- Job: edge the service opening in the underside of a small robot's hull, and give a gasketed cover a flat seat.
- Datum: x rearward from the drive axis, y from the centre plane.
- Side plates, 1.9 mm thick, stand with inner faces at y ±39.1. The sloping ends of the hull meet the frame at x -3.7 and 161.7. It is joined to all four, watertight, and can be reached only from below.
- Nothing may stand proud of the seat or rise more than 4 mm above it, where motor mounts sit.
- What must pass through: near the front, a lamp unit 72 mm long and 18.4 mm wide; further back, a circuit board 56 × 46 mm; and, lengthwise, each of the two drive motors on its mount, 105 × 32 mm.
- The cover is held by M3 screws and squeezes a sponge gasket.
- Floor water and hosing.
- Five needed yearly.

The joint has to be made from below yet leave a flat seat, so the weld must lie inside the plate. I cut the frame from 3.42 mm 304 by laser and give its long lower edges a 1.58 mm groove. The sloping hull ends form the groove at front and rear. Once welded, beads and frame are milled to one face. This takes off 0.38 mm, down to the 1.2 mm groove of the program, and leaves 3.04 mm. That is six turns of M3 thread, and it stays under the 4 mm limit.

Two 8 mm tabs a side reach through the side plates and place the frame for welding.

The opening runs from x 8.5 to 145, which also lets in each motor on its mount. It is 59.2 mm wide, enough for the board, with 9.5 mm rails for the screws. Only the first 28 mm widens to 72.6 mm for the lamp unit, since there the rails shrink to 2.8 mm. Ten screw holes, at most 53 mm apart, go round those narrow rails. They are drilled and tapped after milling, so welding cannot distort them. They open into the hull, so the screws go in with a sealing compound that hand tools undo.

CAD program (build123d, mm):

```python
"""Bottom frame, drawn as milled, with its seat on z = 0 facing down. The welds fill the grooves along its sides; at its ends, the sloping edges of chin and heel form the groove."""

from math import radians, tan
from build123d import *

LEFT, RIGHT = -1, 1
SIDES = (LEFT, RIGHT)
SHEET_T = 1.52
SIDE_T = 1.9
PLATE_T = 3.04
HULL_W, DECK_Z, NOSE_X, TAIL_X = 82, 60, -35, 188
FACE_LEAN, KNEE_Z = 25, 31
CHIN_LEAN, HEEL_LEAN, KEEL_Z = 40, 52, 11.2  # chin and heel are the hull's sloping ends, front and rear; the keel is its underside
KNEE_X = NOSE_X + (DECK_Z - KNEE_Z) * tan(radians(FACE_LEAN))
CHIN_X = KNEE_X + (KNEE_Z - KEEL_Z) * tan(radians(CHIN_LEAN))
HEEL_X = TAIL_X - (KNEE_Z - KEEL_Z) * tan(radians(HEEL_LEAN))
WALL_Y = HULL_W / 2
INNER_Y = WALL_Y - SIDE_T
WELD_GROOVE = 1.2
HATCH_X0, HATCH_X1, RAIL_W = 8.5, 145, 9.5
BAY_W, BAY_L = 72.6, 28  # the light bar goes in through this wider part of the hatch
SCREW_X0, SCREW_X1, SCREW_Y = HATCH_X0 - RAIL_W / 2, HATCH_X1 + RAIL_W / 2, INNER_Y - RAIL_W / 2
FRONT_SCREW_Y, SIDE_SCREW_X = 28, 44  # clear of the motor mounts and the bay
COVER_SCREWS = ([(SCREW_X0, k * FRONT_SCREW_Y) for k in (-1, 0, 1)] + [(SCREW_X1, 0)]
                + [(SIDE_SCREW_X + k * (SCREW_X1 - SIDE_SCREW_X) / 2, side * SCREW_Y) for k in range(3) for side in SIDES])
TAB_W, TAB_PLAY, FRAME_TABS = 8, 0.2, (14, 144)  # the tabs place the frame for welding; they are fused and dressed flush


def outline(corners, plane=Plane.XY):
    """A closed sketch through corners (x, y), or (x, y, radius) where one is rounded."""
    with BuildSketch(plane) as sketch:
        with BuildLine():
            Polyline([corner[:2] for corner in corners], close=True)
        make_face()
        for x, y, *radius in corners:
            if radius:
                fillet(sketch.vertices().sort_by_distance((x, y, 0))[0], radius[0])
    return sketch.sketch


def beside(line, gap):
    """The line that runs `gap` to the left of this one."""
    normals = [Vector(a[1] - b[1], b[0] - a[0]).normalized() for a, b in zip(line, line[1:])]
    pairs = zip(line, normals[:1] + normals, normals + normals[-1:])
    return [tuple(Vector(p) + (m + n) * (gap / (1 + m.dot(n))))[:2] for p, m, n in pairs]


DECK_LINE = beside([(CHIN_X, KEEL_Z), (KNEE_X, KNEE_Z), (NOSE_X, DECK_Z), (TAIL_X, DECK_Z), (TAIL_X, KNEE_Z), (HEEL_X, KEEL_Z)], -SHEET_T / 2)
DECK_INSIDE = beside(DECK_LINE, -SHEET_T / 2)
FRAME_X0, FRAME_X1 = DECK_INSIDE[0][0] + TAB_PLAY / 2, DECK_INSIDE[-1][0] - TAB_PLAY / 2


def hatch():
    x0, x1, y = HATCH_X0, HATCH_X1, INNER_Y - RAIL_W
    half = [(x0, BAY_W / 2, 1.5), (x0 + BAY_L, BAY_W / 2, 1.5), (x0 + BAY_L, y, 1.5), (x1, y, 3)]
    return outline(half + [(x, -y, r) for x, y, r in half[::-1]])


def frame_outline():
    with BuildSketch() as frame:
        with Locations((FRAME_X0, 0)):
            Rectangle(FRAME_X1 - FRAME_X0, 2 * INNER_Y, align=(Align.MIN, Align.CENTER))
        with Locations([(x, 0) for x in FRAME_TABS]):
            Rectangle(TAB_W, HULL_W)
        add(hatch(), mode=Mode.SUBTRACT)
    return frame.sketch


with BuildPart() as frame:
    extrude(frame_outline(), PLATE_T)
    with BuildSketch(Plane.YZ.offset(FRAME_X0)):
        with Locations([(side * INNER_Y, 0) for side in SIDES]):
            RegularPolygon(WELD_GROOVE, 4)
    extrude(amount=FRAME_X1 - FRAME_X0, mode=Mode.SUBTRACT)
    with Locations(COVER_SCREWS):
        Hole(3 / 2)

result = frame.part
```
